A sensor cable runs from a stacker's mast over a pulley down to its fork carriage. As the lifting chains stretch, the cable would pull tight. A sprung, sliding cable holder on the carriage must make up the difference.
- Guide: an upright 16 mm hole in a steel lug 20 mm thick.
- Spring: 22 mm outside, 18.8 mm inside, 90 mm long as fitted, below the lug. It pushes the holder down with 15 to 44 N.
- The cable pulls upward. Travel from the fitted position: 50 mm up and 10 mm down, with a firm stop at both ends.
- Cable: 6 mm, passing through the holder. An M12 x 1.5 gland on top grips it, over a washer of 22 mm outside diameter.
- 150 a year, for dry indoor use.

The cable has to run through the middle, so the holder is a tube, turned from one aluminium bar. At 44 N strength is no issue, and 6061-T6 cuts well and does not rust in its guide.

The stem is 15.7 mm thick, which gives 0.3 mm of play in the 16 mm hole. It ends 10 mm above the lug, where the gland's washer stops the downward travel. Below, the body thickens to 18 mm. This part centres the spring, and its shoulder lies 50 mm under the lug, so it is also the upper stop. A 25 mm flange, 4 mm thick, carries the spring.

The bore is 10.5 mm, which suits the core of the M12 x 1.5 thread as well as the 6 mm cable. The thread is 12 mm deep, and leaves 1.85 mm of wall in the stem. The whole piece is 124 mm long.

The model, in build123d:

```python
"""Cable plunger."""

from functools import cache
from build123d import *

CHAIN_LUG_T = 20
PLUNGER_D, PLUNGER_PLAY, PLUNGER_TRAVEL, PLUNGER_FLANGE = 16, 0.3, (-10, 50), (25, 4)  # keeps the fork cable taut, and pays out what the chains stretch
PLUNGER_FITTED = 90
PLUNGER_L = PLUNGER_FITTED + CHAIN_LUG_T - PLUNGER_TRAVEL[0]


def boss(d, z0, z1, mode=Mode.ADD):
    with Locations((0, 0, (z0 + z1) / 2)):
        Cylinder(d / 2, abs(z1 - z0), mode=mode)


def bore(d, z0, z1):
    boss(d, z0, z1, Mode.SUBTRACT)


def section(*corners):
    """Half the section of a round piece, as (diameter, z); a third figure chamfers that corner."""
    with BuildSketch(Plane.XZ) as sketch:
        Polygon(*[(c[0] / 2, c[1]) for c in corners], align=None)
        for d, z, size in (c for c in corners if len(c) > 2):
            chamfer(sketch.vertices().sort_by_distance((d / 2, z, 0))[0], size)
    return sketch.sketch


@cache
def make_cable_plunger():  # about the seat of its spring
    (flange, thick), stem, stop = PLUNGER_FLANGE, PLUNGER_D - PLUNGER_PLAY, PLUNGER_FITTED - PLUNGER_TRAVEL[1]
    with BuildPart() as plunger:
        revolve(section((0, -thick), (flange, -thick), (flange, 0), (PLUNGER_D + 2, 0), (PLUNGER_D + 2, stop), (stem, stop), (stem, PLUNGER_L, 0.5), (0, PLUNGER_L)), Axis.Z)
        Hole(10.5 / 2)
        bore(12, PLUNGER_L - 12, PLUNGER_L)  # M12 x 1.5, for the cable's gland
    return plunger.part


result = make_cable_plunger()
```
